In an office chair's recline mechanism, a steel pin of 11.9 mm diameter pushes down on a tilting steel channel, and this shoe passes the force between them. Taking the pin's axis as datum, the channel's floor lies 15 mm below it and its walls stand 64 mm apart with 3 mm radii in the corners, while a seat board closes the space 18 mm above; the shoe slides 12.9 mm along the channel at each recline and the pin turns 10.7 degrees in it, under up to 3 kN, for 100,000 strokes, and bears 5 kN when the back is pushed hard at full recline. The yearly need is 30,000, and the pin is pushed in from the side.

Sliding and turning against steel under load calls for a low-friction plastic, so the shoe is moulded in acetal and greased. It is 63.4 mm wide, with 0.3 mm a side in the channel, and 24 mm long. Its lower corners follow the channel's radii.

A solid block would be a thick lump to mould. Instead a 3 mm sole carries eight ribs, each about 3 mm thick, that cradle the pin. On them 5 kN makes roughly 5,000 / (8 × 3 × 11.9) = 18 MPa, and the 3 kN of each stroke 11 MPa. On the sole it is at most about 4 MPa.

One strap in the middle passes over the pin and keeps the shoe on it. The core forms the strap's underside through a window in the sole, so the mould needs no slide. The bore has 0.1 mm of play a side, enough for the pin to be pushed through and to turn.

CAD program (FreeCAD, mm):

```python
"""Drive shoe. Eight ribs cradle the drive pin and one strap spans it. Its sole, where the origin is, slides greased in the seat plate's channel."""

import math
import FreeCAD as App
import Part
from FreeCAD import Vector

PLATE_SHEET = 3
DRIVE_PIN = (91, 62)
PIN_D = 11.9
SHOE = (63.4, 24)
PLATE_Z = (44, 80)

X, Y, Z = Vector(1, 0, 0), Vector(0, 1, 0), Vector(0, 0, 1)


def tan(degrees):
    return math.tan(math.radians(degrees))


def symmetric(half, across, along, depth):
    """A prism centred on the origin, its whole outline from its corners on +across."""
    outline = [*half, *((-u, z) for u, z in half[::-1]), half[0]]
    points = [across * u + Z * z - along * (depth / 2) for u, z in outline]
    return Part.Face(Part.makePolygon(points)).extrude(along * depth)


def rounded(prism, along, z, radius):
    """The prism with its two long edges at height z filleted."""
    edges = [
        e
        for e in prism.Edges
        if abs(e.CenterOfMass.z - z) < 1e-6 and abs(e.CenterOfMass.dot(along)) < 1e-6
    ]
    return prism.makeFillet(radius, edges)


def drafted(thickness, rise):
    """Corners of a wall that stands in the sole and thins upward."""
    return [(thickness / 2, 2), (thickness / 2 - rise * tan(0.6), 2 + rise)]


PLATE_FLOOR = PLATE_Z[0] + PLATE_SHEET

(width, length), height = SHOE, DRIVE_PIN[1] - PLATE_FLOOR
top = height + PIN_D / 2 + 3

# Ribs and strap, trimmed to the side profile
rib = symmetric(drafted(3, height - 1), X, Y, length)
ribs = [
    rib.translated(X * (i * (width / 2 - 1.2 - 7.5 * k))) for i in (-1, 1) for k in range(4)
]
strap = symmetric(drafted(2.9, top - 2), X, Y, length)
side = symmetric([(length / 2 - 0.6, 2), (length / 2 - 3, top)], Y, X, 2 * width)
side = rounded(side, X, top, 8)
shoe = strap.multiFuse(ribs).common(side)

# Sole, narrowing downward, and the webs between the ribs
sole = symmetric(
    [(length / 2 - PLATE_SHEET * tan(1), 0), (length / 2, PLATE_SHEET)], Y, X, 2 * width
)
web = symmetric(drafted(2.4, height - PIN_D / 2 - 1.5 - 2), Y, X, 22)
webs = [web.translated(X * (i * (width / 2 - 12.5))) for i in (-1, 1)]
shoe = shoe.multiFuse([sole, *webs])

# Drafted ends with rounded lower corners
front = symmetric([(width / 2, 0), (width / 2 - 0.3, top + 1)], X, Y, 2 * length)
shoe = shoe.common(rounded(front, Y, 0, PLATE_SHEET))

# Half of the shoe's bore, open upward at the ribs and downward under the strap
r = PIN_D / 2 + 0.1
slot = [(r - 0.1, -r), (r + 0.3, 4 * r)]
rib_slot = rounded(symmetric(slot, Y, X, width), X, -r, r - 0.05)
rib_slots = [rib_slot.translated(Vector(i * (3 + width / 2), 0, height)) for i in (-1, 1)]
strap_slot = rounded(symmetric(slot, Y, X, 4), X, -r, r - 0.05)
strap_slot = strap_slot.rotated(Vector(0, 0, 0), X, 180).translated(Z * height)
for cutter in (*rib_slots, strap_slot):
    shoe = shoe.cut(cutter)

result = shoe.removeSplitter()
Part.show(result)
```
